- This rail joins the tops of a front and a rear leg in a clean bench's stand, and the cabinet is fixed down to it.
- The legs are 40 mm square; their facing walls are 667 mm apart. The rail's top must be level with the leg tops.
- The cabinet's flat sheet floor lies on the rail. It has two M6 threads above the rail's centre line, 250 mm either side of mid-length. They can be reached only from below, and the cabinet is lowered onto a finished stand.
- Worst load: half the 265 kg bench (1,300 N) and, with the ware at this end, up to 230 N from the worktop: 1,530 N in all, spread along the rail.
- The bench stands indoors and is wiped with 70% ethanol.
- Needed: 800 a year, the same part left and right.

Two things shape this rail: a 1,530 N spread load, and screws that must be driven upwards through it.

- It is 40 × 40 × 2.5 mm S235 tube, sawn to 667 mm and drilled, then welded between the legs and powder-coated. It has the legs' width, and its flat top seats the cabinet floor.
- Treated as simply supported, it sees 1,530 × 667 / 8 = 128 N·m at mid-span. Over a section modulus of about 4,100 mm³ that is 31 MPa, far below the steel's 235 MPa yield.
- Two 8 mm holes in the top wall give each M6 screw 1 mm all round, to take up error between the welded stand and the welded cabinet.
- Below each is a 19 mm hole in the bottom wall. A 12 mm washer, the screw head and the key go in through it, so the screw clamps the top wall alone.
- The holes are symmetrical about mid-length, so one part fits both sides.

The part in CadQuery (millimetres):

```python
"""Upper side rail, drawn on end: its length lies along z, its top wall faces +X (RIGHT) and its bottom wall -X (LEFT)."""

import cadquery as cq

DEPTH = 747
SQUARE, SQUARE_WALL, SQUARE_R = 40, 2.5, 5
FIXING_PITCH = 500
SIDE_RAIL_L = DEPTH - 2 * SQUARE
ACCESS = 19
SIDES = (1, -1)
RIGHT = 1
LEFT = -1


def square_tube(length, stations=(), *holes):
    """Tube along z about its middle, with holes (wall, diameter) at each station."""
    bore = SQUARE - 2 * SQUARE_WALL
    inside = cq.Workplane("XY").box(bore, bore, length).edges("|Z").fillet(SQUARE_R - SQUARE_WALL)
    tube = cq.Workplane("XY").box(SQUARE, SQUARE, length).edges("|Z").fillet(SQUARE_R).cut(inside)
    for wall, d in holes:
        drill = (
            cq.Workplane("YZ")
            .pushPoints([(0, z) for z in stations])
            .circle(d / 2)
            .extrude(wall * SQUARE)
        )
        tube = tube.cut(drill)
    return tube


result = square_tube(SIDE_RAIL_L, [s * FIXING_PITCH / 2 for s in SIDES], (RIGHT, 8), (LEFT, ACCESS))
```
